A vacuum oven's square chamber is made in two halves that meet along the middle of roof and floor. This one has the left wall and carries the two pipe connections.

Inside, the finished chamber is 228.6 mm square and 300 mm deep. A flat plate closes the rear. The front edge, with a bar welded round it, becomes the sealing lip and must end up flat. Hoops welded round the outside leave clear bays of 77, 120, 77 and 17 mm from rear to front. Aluminium strips are pressed on the outside to spread heat, so the walls must be flat.

The nipples end in 10 mm spigots. Their centres lie 93.5 mm above the chamber's axis, 17 and 54 mm from the rear edge.

Full vacuum puts 0.101 N/mm² on every wall, and the door presses on the whole lip with 5.6 kN. Walls reach about 240 °C. Inside there are traces of solvent vapour, and users wipe it with alcohol. Leaks are not acceptable. Quantity: 600 a year.

Air pressure on flat walls sets the thickness. In the widest bay, 120 mm, a 3 mm wall sees p b²/2t² = 0.101 x 120²/18 = 81 MPa, which 304 stainless carries with room to spare. The door's 5.6 kN adds only 5,600/(4 x 228.6 x 3) = 2 MPa.

The half is a folded channel. A square frame under pressure bends most at its corners and half as much at mid-span, so the corners are unbroken sheet and the welds lie in the middle of roof and floor. The 5 mm inside radius leaves no sharp corner to clean along the folds.

Both ports lie in the rear 77 mm bay, where the wall sees 33 MPa. Even three times that at a hole's edge is about 100 MPa. The holes are 10.2 mm, an easy fit for the spigots before welding.

304 resists the vapour, needs no coating inside and welds tight. The sheet is laser cut and folded. The front is ground after welding, because heat would distort a lip finished earlier. A half cut to the finished 300 mm would leave nothing to grind, so this one is 301 mm long, and the extra 1 mm at the front is ground off. The designers of the right half and of the bar round the lip are asked for the same 1 mm at the front, since all three are ground together.

CAD program (FreeCAD, mm):

```python
"""Chamber port half. The origin lies on the chamber's axis at the rear edge; z runs to the front, y is up and the left wall lies toward -x.
Constants that end in _X and _Z are places in the oven: forward from the cabinet's back, and up from the bench."""

import math

import FreeCAD as App
import Part
from FreeCAD import Vector

X, Z = Vector(1, 0, 0), Vector(0, 0, 1)
FOOT_H = 12
WIDTH = 365
HEIGHT = 402
TOP = FOOT_H + HEIGHT
AXIS_Z = TOP - WIDTH / 2
OPENING, CHAMBER_L = 228.6, 300
GRIND = 1  # stock at the front, ground off after welding
WALL, CHAMBER_R = 3, 5
HALF_IN, HALF_OUT = OPENING / 2, OPENING / 2 + WALL
LIP_X = 388
CHAMBER_X = LIP_X - CHAMBER_L
PORT_Z, VACUUM_PORT_X, VENT_PORT_X = 325, 142, 105
PORT_HOLE = 10.2


def make_chamber_half(length=CHAMBER_L):
    """The lip is ground flat after welding, so that the door's springs can make the first seal."""
    flat = HALF_IN - CHAMBER_R

    def line(a, b):
        return Part.makeLine(Vector(*a), Vector(*b))

    def bend(half, side):
        """The quarter circle between the back and one leg, on the face at half from the axis."""
        mid = flat + (half - flat) * math.sqrt(0.5)
        return Part.Arc(
            Vector(-flat, side * half, 0),
            Vector(-mid, side * mid, 0),
            Vector(-half, side * flat, 0),
        ).toShape()

    profile = Part.Wire([
        line((0, -HALF_OUT, 0), (-flat, -HALF_OUT, 0)),
        bend(HALF_OUT, -1),
        line((-HALF_OUT, -flat, 0), (-HALF_OUT, flat, 0)),
        bend(HALF_OUT, 1),
        line((-flat, HALF_OUT, 0), (0, HALF_OUT, 0)),
        line((0, HALF_OUT, 0), (0, HALF_IN, 0)),
        line((0, HALF_IN, 0), (-flat, HALF_IN, 0)),
        bend(HALF_IN, 1),
        line((-HALF_IN, flat, 0), (-HALF_IN, -flat, 0)),
        bend(HALF_IN, -1),
        line((-flat, -HALF_IN, 0), (0, -HALF_IN, 0)),
        line((0, -HALF_IN, 0), (0, -HALF_OUT, 0)),
    ])
    return Part.Face(profile).extrude(Z * length)


length = CHAMBER_L + GRIND

half = make_chamber_half(length)
for x in (VACUUM_PORT_X, VENT_PORT_X):
    start = Vector(-HALF_OUT - 1, PORT_Z - AXIS_Z, x - CHAMBER_X)
    half = half.cut(Part.makeCylinder(PORT_HOLE / 2, WALL + 2, start, X))

result = half
Part.show(result)
```
